This part carries a cable screen's current from a plug to a charger's aluminium wall. Sizes in mm; z = 0 is the wall's outer face, positive towards the plug; x and y from the centre.

- It stands on a plastic floor at z = 3, round a block 36.5 × 18.7 at the foot, top at z = 30.6. At x = 0, 3.6 wide ramps on the block reach y ±9.7.
- The plug's screen slides over an outline of 37.8 × 20, corners R3.3.
- Floor openings: |x| 2 to 16 by |y| 9.1 to 12.4, and |x| 18.25 to 21.4 by |y| up to 7.1.
- Wall window 40.5 × 22.7, at least 2 thick, up to 0.25 off centre. Touch it at least every 15 along its edge.
- Entering the window may take 80 N, which must not dislodge the part. The block has shoulders facing the floor at z = 19, x ±11.3, 2.4 wide, 0.4 deep.
- Embossing tools form 45° flanks.
- 200,000 a year.

One sheet has to be conductor, spring and latch, so it is 0.3 mm phosphor bronze, silver plated. A progressive die cuts and forms it; a multi-slide folds the tube. The seam laps on one short side, where two dimples snap into holes and two tucks reach behind the other end, so the laps neither slide nor lift.

Eighteen fingers, 3 mm wide, pass through the floor and touch the wall at z −1.5, at most 13.3 mm apart along the edge. Free, they stand 0.55 mm beyond the window; off centre, 0.30 mm remains.

Each dimple sits on a leg leaning out by 15°, so the wall meets its 45° flank at 30° and the fingers enter more easily.

Four tongues, 1.8 mm wide, spring under the shoulders. If their catch shrinks to about 0.22 mm with the fingers pressed, 80 N puts 50 MPa on the plastic. Bent by 0.4 mm over 7.5 mm, they strain 0.32%. Inward lips at the rim lead the plug's screen on.

The part in FreeCAD (millimetres):

```python
"""Shield."""

import FreeCAD as App
import Part
from FreeCAD import Vector
from math import cos, radians, tan

SIDES = (1, -1)
CORNER_X, CORNER_Y = 15.6, 6.7
FLOOR_Z = 3
CATCH_Z = 19
SHIELD_T, SHIELD_R, SHIELD_BEND, SHIELD_TOP, SHIELD_LOW, NOTCH_L = 0.3, 3, 0.6, 29.3, 28, 28
LIP, LIP_W, LIP_X, LIP_Y = [(0, 0), (0, 0.45), (-0.35, 1.15)], 2.8, 9, 4.9  # lead-in tabs, from the rim
ARCH_X, ARCH_Y, ARCH_Z = (2.5, 15.5), 6.6, 6  # the walls are cut away up to the fingers' roots
FINGER_LEAN = 15  # the dimple's leg leans outward, so the wall window's edge meets the dimple's flank at 30 degrees
KNEE_X, KNEE_Z, LEG_H = 1.85, -2.5, 3.6  # free; the wall window presses the dimple in by 0.55, with 0.8 to 1.5 N
FINGER = [(0, ARCH_Z), (0, 2.3), (KNEE_X - LEG_H * tan(radians(FINGER_LEAN)), KNEE_Z + LEG_H), (KNEE_X, KNEE_Z), (0.9, -4.5)]
FINGER_W, FINGER_R, FINGER_X, FINGER_Y = 3, 0.9, (4.4, 9, 13.6), 4.7
DIMPLE_D, DIMPLE_H, DIMPLE_FROM_KNEE = 0.4, 0.3, 1.1
TONGUE = [(0, 10.5), (0, 11.2), (-0.9, CATCH_Z - 0.3)]  # catches by 0.4, with 0.3 of end play
TONGUE_W, TONGUE_GAP, TONGUE_X = 1.8, 0.4, 11.3
LAP, JOGGLE = 2, (2.2, 3)  # lapped seam
TUCK_Z, TUCK_W, TUCK_Y = (10.5, 26), 2.5, 5  # two tucks of the outer lap reach behind the other end, so the laps cannot lift
TUCK_NOTCH_Y, TUCK_PLAY = 3.6, 0.1  # the tucks enter as ramps, and are clinched flat once the seam is shut
SEAM_LOCK_Z, SEAM_LOCK_D = (16, 20.5), 1.1  # two dimples snap into holes, so the laps cannot slide apart
SHIELD_X, SHIELD_Y = (c + SHIELD_R + SHIELD_T / 2 for c in (CORNER_X, CORNER_Y))
INNER_LAP_X = SHIELD_T + 0.02 - SHIELD_X
SHIELD_PATH = [(-SHIELD_X, LAP), (-SHIELD_X, -SHIELD_Y), (SHIELD_X, -SHIELD_Y), (SHIELD_X, SHIELD_Y), (-SHIELD_X, SHIELD_Y),
               (-SHIELD_X, JOGGLE[1]), (INNER_LAP_X, JOGGLE[0]), (INNER_LAP_X, -LAP)]
SHIELD_RADII = 4 * [SHIELD_R] + 2 * [SHIELD_BEND]
TUCK_PATH = [(-SHIELD_X, LAP), (-SHIELD_X, JOGGLE[0]), (INNER_LAP_X, JOGGLE[1]), (INNER_LAP_X, TUCK_Y)]


def both_sides(edge):
    """The outline that has this right-hand edge and its mirror image."""
    return [*edge, *[(-x, y) for x, y in reversed(edge)]]


def bent_strip(path, radii, thickness):
    """The section of a strip whose middle follows the path, bent at these inner radii."""
    points = [Vector(x, y, 0) for x, y in path]
    along = [(q - p).normalize() for p, q in zip(points, points[1:])]
    # points of the middle line with their directions: the ends, and the start, middle and end of each bend
    stations = [(points[0], along[0])]
    for corner, a, b, radius in zip(points[1:], along, along[1:], radii):
        r, half = radius + thickness / 2, a.getAngle(b) / 2
        stations += [
            (corner - a * (r * tan(half)), a),
            (corner + (b - a).normalize() * (r / cos(half) - r), (a + b).normalize()),
            (corner + b * (r * tan(half)), b),
        ]
    stations.append((points[-1], along[-1]))
    left, right = (
        [p + Vector(-d.y, d.x, 0) * (side * thickness / 2) for p, d in stations]
        for side in SIDES
    )
    outline = []
    for edge, end in ((left, right[-1]), (right[::-1], left[0])):
        for i in range(0, len(edge) - 1, 3):
            outline.append(Part.LineSegment(edge[i], edge[i + 1]).toShape())
            if i + 3 < len(edge):
                outline.append(Part.Arc(edge[i + 1], edge[i + 2], edge[i + 3]).toShape())
        outline.append(Part.LineSegment(edge[-1], end).toShape())
    return Part.Face(Part.Wire(outline))


def placement(position, axis=Vector(0, 0, 1), angle=0):
    return App.Placement(Vector(*position), App.Rotation(axis, angle))


def on_walls(along_x, along_y, z=0):
    """Places on the shield's long and short walls, each with its x pointing outward."""
    return ([placement((x, j * SHIELD_Y, z), angle=j * 90) for j in SIDES for x in along_x]
            + [placement((i * SHIELD_X, y, z), angle=90 - i * 90) for i in SIDES for y in along_y])


def copies(shape, places):
    """The shape at each of the places."""
    shapes = []
    for place in places:
        copy = shape.copy()
        copy.Placement = place * shape.Placement
        shapes.append(copy)
    return shapes


def standing_box(length, width, height, x=0, z=0):
    """A box centred on (x, 0) that stands at height z."""
    return Part.makeBox(length, width, height, Vector(x - length / 2, -width / 2, z))


def leaf(path, width):
    strip = bent_strip(path, (len(path) - 2) * [SHIELD_BEND], SHIELD_T).extrude(Vector(0, 0, width))
    strip.Placement = placement((0, width / 2, 0), Vector(1, 0, 0), 90)
    return strip


def dimple(face_x):
    """The cone of a dimple that rises along +x from a face."""
    return Part.makeCone(DIMPLE_D / 2 + DIMPLE_H, DIMPLE_D / 2, DIMPLE_H, Vector(face_x, 0, 0), Vector(1, 0, 0))


bump, pit = dimple(SHIELD_T / 2), dimple(-SHIELD_T / 2)

finger_outline = standing_box(2 * FINGER_W, FINGER_W, SHIELD_TOP, z=FINGER[-1][1] - SHIELD_T / 2)
finger_outline = finger_outline.makeFillet(
    FINGER_R, [edge for edge in finger_outline.Edges if edge.BoundBox.XLength > FINGER_W]
)
on_leg = (
    placement((KNEE_X, 0, KNEE_Z))
    * placement((0, 0, 0), Vector(0, 1, 0), -FINGER_LEAN)
    * placement((0, 0, DIMPLE_FROM_KNEE))
)
finger = (
    leaf(FINGER, FINGER_W)
    .common(finger_outline)
    .fuse(copies(bump, [on_leg]))
    .cut(copies(pit, [on_leg]))
)

part = bent_strip(SHIELD_PATH, SHIELD_RADII, SHIELD_T).extrude(Vector(0, 0, SHIELD_TOP - FLOOR_Z))
part = part.translated(Vector(0, 0, FLOOR_Z))

# lowered rims, tongue windows and arches of the long walls
rise, root = SHIELD_TOP - SHIELD_LOW, TONGUE[0][1]
notch = [
    Vector(x, -2 * SHIELD_Y, z)
    for x, z in both_sides([(NOTCH_L / 2, SHIELD_LOW), (NOTCH_L / 2 + rise, SHIELD_TOP)])
]
part = part.cut(Part.Face(Part.makePolygon(notch + notch[:1])).extrude(Vector(0, 4 * SHIELD_Y, 0)))
part = part.cut([
    standing_box(TONGUE_W + 2 * TONGUE_GAP, 4 * SHIELD_Y, CATCH_Z + TONGUE_GAP - root, i * TONGUE_X, root)
    for i in SIDES
])
part = part.cut([
    standing_box(ARCH_X[1] - ARCH_X[0], 4 * SHIELD_Y, ARCH_Z, i * sum(ARCH_X) / 2)
    for i in SIDES
])

# arches of the short walls
part = part.cut(standing_box(4 * SHIELD_X, 2 * ARCH_Y, ARCH_Z))

part = part.fuse(copies(finger, on_walls([i * x for i in SIDES for x in FINGER_X], (-FINGER_Y, 0, FINGER_Y))))
part = part.fuse(copies(leaf(TONGUE, TONGUE_W), on_walls((-TONGUE_X, TONGUE_X), ())))
part = part.fuse(copies(
    leaf(LIP, LIP_W),
    on_walls((-LIP_X, 0, LIP_X), (), SHIELD_LOW) + on_walls((), (-LIP_Y, LIP_Y), SHIELD_TOP),
))

notch_h = TUCK_W + 2 * TUCK_PLAY
# notches through the inner lap
part = part.cut([
    Part.makeBox(SHIELD_T, 2 * LAP, notch_h, Vector(INNER_LAP_X - SHIELD_T / 2, -LAP, z - notch_h / 2))
    for z in TUCK_Z
])
# and through its joggle
part = part.cut([
    Part.makeBox(4 * SHIELD_T, TUCK_NOTCH_Y - LAP, notch_h, Vector(-SHIELD_X - 2 * SHIELD_T, LAP, z - notch_h / 2))
    for z in TUCK_Z
])
tuck = bent_strip(TUCK_PATH, 2 * [SHIELD_BEND], SHIELD_T).extrude(Vector(0, 0, TUCK_W))
part = part.fuse(copies(tuck, [placement((0, 0, z - TUCK_W / 2)) for z in TUCK_Z]))

# dimples of the inner lap lock in holes of the outer one
part = part.cut([
    Part.makeCylinder(SEAM_LOCK_D / 2, SHIELD_T, Vector(-SHIELD_X - SHIELD_T / 2, 0, z), Vector(1, 0, 0))
    for z in SEAM_LOCK_Z
])
seam_locks = [placement((INNER_LAP_X, 0, z), angle=180) for z in SEAM_LOCK_Z]
part = part.fuse(copies(bump, seam_locks)).cut(copies(pit, seam_locks))

result = part.removeSplitter()
Part.show(result)
```
